- Protects a gear motor's shaft and its fitted key from knocks and dirt in transport. The customer pulls it off by hand, without tools.
- Distances from the motor's mounting face: the shaft is 15 mm across up to 9 mm, then 12 mm up to its end at 35 mm.
- Key: 4 mm wide, from 12.5 to 32.5 mm, its top 7.5 mm from the shaft's axis.
- A circlip on the shaft ends 3 mm from the face; stay clear of it.
- It must not fall off when the motor is turned over, nor mark the shaft.
- Indoor storage and shipping only; no running loads.
- 1,500 a year.

It has to stretch over a ground shaft and let go by hand, so it is moulded in soft LDPE with a 1 mm wall, which thickens to about 1.3 mm in the flare.

The cap is 28.5 mm long. With its roof on the shaft end, the open end stops 7.5 mm from the mounting face, clear of the circlip. There it flares to 23.5 mm, which passes over the 15 mm part of the shaft and gives fingers an edge to pull.

The bore is 12.2 mm at the roof and opens by 1° for draft, so it wouldn't hold by itself. Three inner ribs, 12 mm long, reach up to 0.25 mm inside the shaft's surface and grip it. They sit at 60°, 180° and 300° from the key.

A ridge on one side holds a 4.1 mm wide channel for the key, with 0.1 mm above it. Outside, 48 shallow ribs, 0.25 mm high, keep fingers from slipping.

The part in FreeCAD (millimetres):

```python
"""Shaft cap. Open at z = 0; the ridge over the key looks along +x."""

import math
import FreeCAD as App
import Part
from FreeCAD import Vector

EDGE = 0.3  # radius of the inside corner between bore and roof
SHAFT_D = 12
KEY_B = 4
CAP_L, CAP_WALL, CAP_R = 28.5, 1, 7.1
CAP_RIM_D, CAP_RIM_H, CAP_FLARE_H = 23.5, 1, 4.5
CAP_RIBS, CAP_RIB_H = 48, 0.25
RIDGE_W, RIDGE_TOP = 6.2, 8.6
CAP_BORE, GRIPS, GRIP_R, GRIP_L, GRIP_BITE = 12.2, 3, 0.6, 12, 0.25  # ribs inside the cap, drawn as moulded: the shaft spreads them
DRAFT = 1
AXIS = Vector(0, 0, 1)


def polar(r, angle, z):
    return Vector(r * math.cos(math.radians(angle)), r * math.sin(math.radians(angle)), z)


def ribbed(r, z):
    step = 360 / CAP_RIBS
    arcs = []
    for i in range(CAP_RIBS):
        arc = Part.Arc(polar(r, step * i, z), polar(r + CAP_RIB_H, step * (i + 0.5), z), polar(r, step * (i + 1), z))
        arcs.append(arc.toShape())
    return Part.Wire(arcs)


def outline(points, radii):
    """Closed wire through the points, each corner rounded by its radius (0: sharp)."""
    corners = []
    for i, (p, r) in enumerate(zip(points, radii)):
        u = (points[i - 1] - p).normalize()
        v = (points[(i + 1) % len(points)] - p).normalize()
        half = u.getAngle(v) / 2
        reach = r / math.tan(half)
        middle = p + (u + v).normalize() * (r / math.sin(half) - r)
        corners.append((p + u * reach, middle, p + v * reach))
    edges = []
    for i, (start, middle, end) in enumerate(corners):
        if radii[i] > 0:
            edges.append(Part.Arc(start, middle, end).toShape())
        edges.append(Part.makeLine(end, corners[(i + 1) % len(corners)][0]))
    return Part.Wire(edges)


def turned(points, radii):
    """Solid of revolution about z from a profile of (x, z) points."""
    profile = outline([Vector(x, 0, z) for x, z in points], radii)
    return Part.Face(profile).revolve(Vector(0, 0, 0), AXIS, 360)


def drafted(length, width, r, top, bottom):
    """Block from x = 0 outward, sized at the top and widening by the draft down to the bottom."""
    sections = []
    for z in (top, bottom):
        grow = (top - z) * math.tan(math.radians(0.6 * DRAFT))
        x0, x1, y = -grow, length + grow, width / 2 + grow
        points = [Vector(x0, -y, z), Vector(x1, -y, z), Vector(x1, y, z), Vector(x0, y, z)]
        sections.append(outline(points, [r + grow if r else 0] * 4))
    return Part.makeLoft(sections, True, True)


lean, roof = math.tan(math.radians(DRAFT)), CAP_L - CAP_WALL
foot = CAP_R + lean * (CAP_L - CAP_FLARE_H)
throat = CAP_BORE / 2 + lean * (roof - CAP_FLARE_H)
sections = [ribbed(foot, CAP_FLARE_H), ribbed(CAP_R, CAP_L)]
cap = Part.makeLoft(sections, True, True)

flare = turned(
    [(0, 0), (CAP_RIM_D / 2, 0), (CAP_RIM_D / 2 - lean, CAP_RIM_H), (foot + CAP_RIB_H + 0.1, CAP_FLARE_H), (0, CAP_FLARE_H)],
    [0, 0, CAP_WALL, 0, 0],
)
ridge = drafted(RIDGE_TOP, RIDGE_W, 0.6, CAP_L, CAP_RIM_H)
cap = cap.fuse(flare).fuse(ridge).removeSplitter()

room = turned(
    [(0, 0), (CAP_RIM_D / 2 - CAP_WALL, 0), (throat, CAP_FLARE_H - 0.3), (CAP_BORE / 2, roof), (0, roof)],
    [0, 0, 0, EDGE, 0],
)
keyway = drafted(RIDGE_TOP - CAP_WALL, KEY_B + 0.1, 0, roof, 0)
cap = cap.cut(room).cut(keyway).removeSplitter()

grip = Part.makeCone(
    GRIP_R - GRIP_L * math.tan(math.radians(0.6 * DRAFT)),
    GRIP_R,
    GRIP_L,
    Vector(SHAFT_D / 2 - GRIP_BITE + GRIP_R, 0, roof - GRIP_L),
)
grips = [grip.rotated(Vector(0, 0, 0), AXIS, 180 + 360 / GRIPS * i) for i in range(GRIPS)]
cap = cap.multiFuse(grips).removeSplitter()

result = cap
Part.show(result)
```
